This part carries the front wheel of a disc-braked road bicycle. Datum: the wheel's axle, with heights along the steering axis.

- The steering axis passes 47 mm behind the axle. A separate steerer, 34.09 mm across with a lip 37 mm across and 2.3 mm thick at its foot, is pressed in from below. The lower bearing's race sits 380 mm up.
- Hub 100 mm wide with 19 mm end caps, on an M12 x 1.5 through axle put in from the left. The caps should find their line by themselves.
- Tyre 676 mm across and 28 mm wide; leave 4 mm or more.
- Brake caliper behind the left side: two M5 screws put through from the front, 56.5 mm left of the wheel's middle and 46 and 80 mm up the blade from the axle, with its feet 18 mm behind the blade's middle. Its rotor, 160 mm across and 1.8 mm thick, runs 39.9 mm left of the wheel's middle.
- 600 N to and fro at the axle, many times over.
- Rain and salt. 10,000 a year.

Repeated bending rules out welds near the crown, so the fork is one forging of 7075-T73. The dies part on the plane of the blades, with about 6 degrees of draft.

The blades are ovals that grow from 11 x 20 mm at the tips to 22 x 44 mm beside the crown. With 300 N on each, the bending stress stays under 40 MPa. They run straight from the axle to the crown, so the steerer's hole is cut 7.4 degrees off their line to give the 47 mm offset.

The crown is 50 mm across. Its hole is broached to 34 mm, which grips the steerer by 0.09 mm. That grip keeps the bore under about 100 MPa of tension across the parting, and in salt 7075-T6 can crack there from about 50 MPa. So the forging is overaged to T73, which stands nearly 300 MPa there. That costs about an eighth of T6's strength, which blades under 40 MPa can spare.

Shallow 90 degree vees in the inner faces centre the end caps. The right tip is threaded; the left has a 12.1 mm hole. Two bosses through the left blade carry the caliper, with 6 mm holes so that it can be centred on its rotor.

CAD program (CadQuery, mm):

```python
"""Fork, forged of 7075-T73. The origin is the middle of the wheel's axle; x points right, y forward and z up the blades, 7.4 degrees off the steering axis."""

from math import atan2, degrees, hypot, radians, tan
import cadquery as cq

POINT = tan(radians(31))  # slope of a drill's point
DRAFT = 3  # degrees; the blades and bosses lean by twice this
LOOSE_5 = 6
RAKE = 47
FORK_L = 380
HEAD_D = 48
FRONT_W = 100
AXLE_D = 12
AXLE_HOLE = 12.1
AXLE_PITCH = 1.5
POCKET_W = 19.5
MOUNT_AT, MOUNT_RISE = (46, 80), 18  # flat mount: M5, 34 apart, parallel to the rotor; the caliper's screws pass through the blade
TIP_W, TIP_D, CROWN_H, CROWN_D = 13, 28, 35, 50
VEE_ANGLE, VEE_R = 45, 3  # of the cradles in the fork's tips
FORK_TILT, BLADE_L = degrees(atan2(RAKE, FORK_L - CROWN_H / 2)), hypot(RAKE, FORK_L - CROWN_H / 2)
BLADE_X = FRONT_W / 2 + TIP_W / 2
BLADE = [(BLADE_X, 2, 11, 20), (BLADE_X, 30, 12, 26), (56, 90, 14, 35), (54, 160, 14, 36), (51, 230, 16, 36), (47.5, 283, 17, 37),
         (43, 322, 18, 39), (36, 348, 20, 42), (21, 366, 22, 44)]  # x, z, width, depth
CROWN = (0, 370, 23, 45)
CROWN_BORE, STEERER_LIP = 34, (37, 2)  # it is pressed into the crown from below, up to its lip
CROWN_SEAT = cq.Location((0, 0, 0), (1, 0, 0), -FORK_TILT) * cq.Location((0, -RAKE, FORK_L))


def turned(outside):
    """A round body about z; outside is (diameter, z), rising in z from axis to axis."""
    return cq.Workplane("XZ").polyline([(d / 2, z) for d, z in outside]).close().revolve(360, (0, 0), (0, 1))


def drill(body, place, d, depth, pitch=0):
    """Drills the body along z of the place; with a pitch the hole is tapped. Under a thread the core hole runs on by two and a half pitches."""
    core, end = d - pitch, depth + 2.5 * pitch
    outside = [(0, 0), (d, 0), (d, depth)]
    if pitch:
        outside += [(core, depth), (core, end)]
    bit = turned(outside + [(0, end + POINT * core / 2)])
    return body.cut(bit.val().moved(place))


def oval(width, depth):
    """An oval about the origin of the XY plane."""
    halves = []
    for s in (1, -1):  # the halves meet with draft
        lean = 2 * tan(radians(DRAFT))
        points = [(s * width / 2, 0), (s * 0.34 * width, s * 0.36 * depth), (0, s * depth / 2), (-s * 0.34 * width, s * 0.36 * depth),
                  (-s * width / 2, 0)]
        tangents = [(-s * lean, s), (-s * lean, -s)]
        halves.append(cq.Edge.makeSpline([cq.Vector(*p) for p in points], tangents=[cq.Vector(*t) for t in tangents]))
    return cq.Wire.combine(halves[0].fuse(halves[1]).Edges())[0]


def flowing(rows):
    """A smooth body through ovals (x, y, width, depth) that follow a line in the XY plane."""
    points = [cq.Vector(x, y, 0) for x, y, _, _ in rows]
    ovals = []
    for i, (point, (_, _, width, depth)) in enumerate(zip(points, rows)):
        if i == 0:
            heading = points[1] - point
        elif i == len(points) - 1:
            heading = point - points[i - 1]
        else:
            heading = (point - points[i - 1]).normalized() + (points[i + 1] - point).normalized()
        plane = cq.Plane(point, cq.Vector(0, 0, 1).cross(heading), heading)
        ovals.append(oval(width, depth).moved(cq.Location(plane)))
    return cq.Workplane(obj=cq.Solid.makeLoft(ovals))


def barrel(d, length):
    """A forged barrel about x, with drafted stock on both ends; the dies part at y = 0."""
    end, ridge = length / 2, length / 2 + 0.1 * d
    stock = (
        cq.Workplane("XY", origin=(0, 0, -d))
        .polyline([(end, -d), (ridge, 0), (end, d), (-end, d), (-ridge, 0), (-end, -d)])
        .close()
        .extrude(2 * d)
    )
    return stock.intersect(cq.Workplane("YZ", origin=(-1.5 * length, 0, 0)).circle(d / 2).extrude(3 * length))


def boss(d, half):
    """A forged boss along y, drafted both ways from the parting."""
    foot = d + 2 * half * tan(radians(2 * DRAFT))
    return turned([(0, -half), (d, -half), (foot, 0), (d, half), (0, half)]).rotate((0, 0, 0), (1, 0, 0), 90)


LIP_ROOM = STEERER_LIP[0] + 1


def fork_forging():
    half = CROWN_H / 2 + 3
    part = flowing([(-x, *rest) for x, *rest in BLADE] + [CROWN] + BLADE[::-1]).rotate((0, 0, 0), (1, 0, 0), 90)
    crown = turned([(0, -half - 3), (CROWN_D - 2, -half), (CROWN_D, 6 - half), (CROWN_D, half + 1), (0, half + 4)])
    part = part.union(crown.translate((0, 0, BLADE_L)))
    for s in (1, -1):
        part = part.union(barrel(TIP_D, TIP_W).translate((s * BLADE_X, 0, 0)))
    for z in MOUNT_AT:  # caliper bosses
        part = part.union(boss(14, MOUNT_RISE).translate((-BLADE_X, 0, z)))
    return part


part = fork_forging()
above = cq.Workplane("XY").box(2 * HEAD_D, 2 * HEAD_D, 20, centered=(True, True, False))
part = part.cut(above.val().moved(CROWN_SEAT))
for s in (1, -1):  # faces of the dropouts
    part = part.cut(cq.Workplane("XY").box(FRONT_W, 2 * TIP_D, TIP_D + 4).translate((s * (FRONT_W + TIP_W), 0, 0)))
for s in (1, -1):  # a vee in each inner face cradles the end cap
    part = part.cut(
        cq.Workplane("XY")
        .box(FRONT_W, 2 * TIP_D, TIP_D)
        .edges("|Z")
        .fillet(VEE_R)
        .translate((0, s * (POCKET_W / 2 - TIP_D), (POCKET_W - TIP_D) / 2))
        .rotate((0, 0, 0), (1, 0, 0), s * VEE_ANGLE)
    )

part = drill(part, CROWN_SEAT * cq.Location((0, 0, 1), (1, 0, 0), 180), CROWN_BORE, CROWN_H + 2)
part = drill(part, CROWN_SEAT * cq.Location((0, 0, -CROWN_H - 8)), LIP_ROOM, 8)
part = drill(part, cq.Location((-BLADE_X - TIP_W, 0, 0), (0, 1, 0), 90), AXLE_HOLE, 2 * TIP_W)
part = drill(part, cq.Location((BLADE_X + TIP_W, 0, 0), (0, 1, 0), -90), AXLE_D, 2 * TIP_W, AXLE_PITCH)
for z in MOUNT_AT:
    part = drill(part, cq.Location((-BLADE_X, MOUNT_RISE, z), (1, 0, 0), 90), LOOSE_5, 2 * MOUNT_RISE)

result = part
```
